The user of a hand pump drives this handle onto an iron arm with a mallet, then rocks it all day. Distances are from the handle's mouth, which comes 71 mm from the pump's pivot.

- Arm: four ribs whose crests lie on a cone, Ø24.75 at the mouth and narrowing 1:12; its tip is 125 mm in
- It must hold by wedging alone and allow re-tightening when it beds in
- Hard pull: 240 N, about 310 mm from the mouth, both ways
- Pivot to handle end: 500 mm at most
- A steel ferrule at the mouth: 12 mm long, bore 29.35 mm, outside Ø31.75, its last 2 mm rolled inward by 0.7 mm
- Bare hands, outdoors in winter
- Quantity: 3,000 a year

Cold hands and a wedge fit both point to wood. Beech is tough and turns cleanly; it is bored, turned with the grain along it, and painted.

The socket tapers from 24.75 to 17 mm over 93 mm, matching the arm. Beyond that a plain Ø17 hole runs to 135 mm. The arm's tip is free there, with 10 mm left for driving the handle further on.

The length is 365 mm, which ends 436 mm from the pivot and puts a hand where the pull is asked. The body is 34.5 mm thick near the arm, narrows to 27.5 mm for the fingers, then swells to a 30.5 mm knob that keeps the hand from slipping off.

At the mouth only 2.3 mm of wood surrounds the socket, so the ferrule must hold it together. A groove 0.7 mm deep takes the ferrule's rolled edge. Pressure under the ribs at a hard pull is near what beech bears, and needs a test.

The model, in CadQuery:

```python
"""Grip."""

from math import radians, tan
import cadquery as cq

arm = [(0, 28, 9), (38, 27.5, 8.5), (194, 14.5, 6), (196, 11.5, 4.5)]  # place from the pump's pivot, width across the ribs, their thickness
arm_taper = (arm[1][1] - arm[2][1]) / (arm[2][0] - arm[1][0])
grip_l, grip_belly, grip_knob, grip_neck, grip_end = 365, 34.5, 30.5, 27.5, 19
ferrule_d, ferrule_wall, ferrule_l = 31.75, 1.2, 12  # 1 1/4 inch tube
ferrule_bore = ferrule_d - 2 * ferrule_wall
roll_l, roll_in = 2, 0.7  # the ferrule's rear edge is rolled into a groove in the wood
tenon_d = ferrule_bore + 0.08
socket_taper_l, socket_drill, socket_l = 93, 17, 135  # wedges on the arm over the whole taper; the arm's tip is free in the drilled hole beyond
socket_d = socket_drill + socket_taper_l * arm_taper
socket_point = socket_drill / 2 / tan(radians(59))  # the drill's point

grip_outline = [(ferrule_l, ferrule_d - 0.4, 0), (36, grip_belly, 150), (314, grip_neck, 25000), (332, (grip_neck + grip_knob) / 2, -200), (350, grip_knob, 200), (grip_l, grip_end, 24)]

tenon = tenon_d / 2
section = cq.Workplane("XZ").polyline([
    (0, grip_l), (0, socket_l + socket_point), (socket_drill / 2, socket_l), (socket_drill / 2, socket_taper_l),
    (socket_d / 2, 0), (tenon - 1, 0), (tenon, 1), (tenon, ferrule_l - roll_l), (tenon - roll_in, ferrule_l), (grip_outline[0][1] / 2, ferrule_l),
])
for z, d, radius in grip_outline[1:]:
    section = section.radiusArc((d / 2, z), -radius)

result = section.close().revolve(360, (0, 0), (0, 1))
```
